Four identical gears per robot wrist, 6,000 a year, each on the end of a 15.01 mm shaft. Distances are from the wrist's middle plane, outward. A circlip ends at 91 and the next groove starts at 108; the gear is held between them. The shaft has a 5 x 5 x 14 key, sunk 3, centred at 99.5, and an M6 thread in its end at 112. The gear goes on after the shaft's bearings are in, and they may not carry the fitting force.

It meshes with a 49-tooth wheel, module 2, 20° pressure angle, face from 96 to 108, centres 82 mm apart. Screw heads round the shaft stand up to 95, from radius 27.7 outward. Peak torque is 23 N m and reverses constantly; that must not hammer the key. Grease lubricated; tooth flanks can't be ground after hardening.

Centres of 82 mm at module 2 leave 33 teeth, 70 mm over the tips. That reaches out over the screw heads, so the toothed rim starts at 96 mm, 1 mm above them, and a 28 mm hub reaches down between them to the circlip at 91.

Constant reversal decides the bore. It is ground to 14.985 mm, 0.025 mm tight on the shaft. Under the rim that gives about 160 MPa of pressure, and with a friction of 0.12 over 12 mm some 80 N m, more than three times the peak. The key is only a reserve. The fit takes about 14 kN to close, so the gear is oiled and drawn on with a class 12.9 stud in the shaft's own thread, which keeps the force out of the bearings.

The peak tooth force is 23/0.033 = 700 N, about 80 MPa at the root. Hobbed, case-hardened 16MnCr5 carries that with its flanks unground.

The model, in CadQuery:

```python
"""Cheek gear."""

import math
import cadquery as cq

LEAD_IN = 0.5
GRIP = 0.01  # k5, on a ground journal under a bearing
HUB_GRIP = 0.025  # of a keyed wheel on its shaft: friction alone bears three times the peak torque, so that no reversal reaches the key
BACKLASH = 0.05  # of the module, off each wheel's teeth
PRESSURE_ANGLE = 20
KEY_W, KEY_H, KEY_SUNK = 5, 5, 3  # DIN 6885; sunk: its depth in the shaft


def polar(r, angle):
    return r * math.cos(math.radians(angle)), r * math.sin(math.radians(angle))


SPUR_MODULE = 2
SPUR_SMALL = 33
CHEEK_Z = (96, 108)
START = 91
HUB_R, WHEEL_R = 28 / 2, 70 / 2
SHAFT_D = 15
BORE_R = (SHAFT_D + GRIP - HUB_GRIP) / 2


def turned():
    """The hub and wheel with their bore, with a lead-in on each edge that stands out."""
    z0, z1 = CHEEK_Z
    points = [
        (HUB_R - LEAD_IN, START),
        (HUB_R, START + LEAD_IN),
        (HUB_R, z0),
        (WHEEL_R - LEAD_IN, z0),
        (WHEEL_R, z0 + LEAD_IN),
        (WHEEL_R, z1 - LEAD_IN),
        (WHEEL_R - LEAD_IN, z1),
        (BORE_R + LEAD_IN, z1),
        (BORE_R, z1 - LEAD_IN),
        (BORE_R, START + LEAD_IN),
        (BORE_R + LEAD_IN, START),
    ]
    return cq.Workplane("XZ").polyline(points).close().revolve(360, (0, 0, 0), (0, 1, 0))


def tooth_half_angle(module, count, r, pressure_angle=PRESSURE_ANGLE):
    """Half the angle, in degrees, that an involute tooth spans at radius r."""
    alpha = math.radians(pressure_angle)
    roll = math.acos(min(1, module * count / 2 * math.cos(alpha) / r))
    return math.degrees((math.pi / 2 - BACKLASH) / count + math.tan(alpha) - alpha - math.tan(roll) + roll)


def tooth_gaps(module, count, z0, z1):
    """The ring of gaps round an involute spur wheel, with a tooth on +x."""
    pitch_r = module * count / 2
    root, tip = pitch_r - 1.25 * module, pitch_r + module
    foot = max(root, pitch_r * math.cos(math.radians(PRESSURE_ANGLE)))
    middle = (foot + tip) / 2

    def at(r, side, k):
        return polar(r, 360 * k / count + side * tooth_half_angle(module, count, r))

    gaps = cq.Workplane("XY", origin=(0, 0, z0)).circle(module * (count + 4) / 2)
    gaps = gaps.moveTo(*at(root, 1, -1))
    for k in range(count):
        gaps = (
            gaps.lineTo(*at(root, -1, k))
            .lineTo(*at(foot, -1, k))
            .threePointArc(at(middle, -1, k), at(tip, -1, k))
            .threePointArc(polar(tip, 360 * k / count), at(tip, 1, k))
            .threePointArc(at(middle, 1, k), at(foot, 1, k))
            .lineTo(*at(root, 1, k))
        )
    return gaps.close().extrude(z1 - z0)


def keyway_depth():
    """From the axis to the keyway's floor."""
    return SHAFT_D / 2 + KEY_H - KEY_SUNK + 0.3


keyway = cq.Workplane("XY", origin=(0, 0, START)).box(
    keyway_depth(), KEY_W, CHEEK_Z[1] - START, centered=(False, True, False)
)

result = turned().cut(tooth_gaps(SPUR_MODULE, SPUR_SMALL, *CHEEK_Z)).cut(keyway)
```
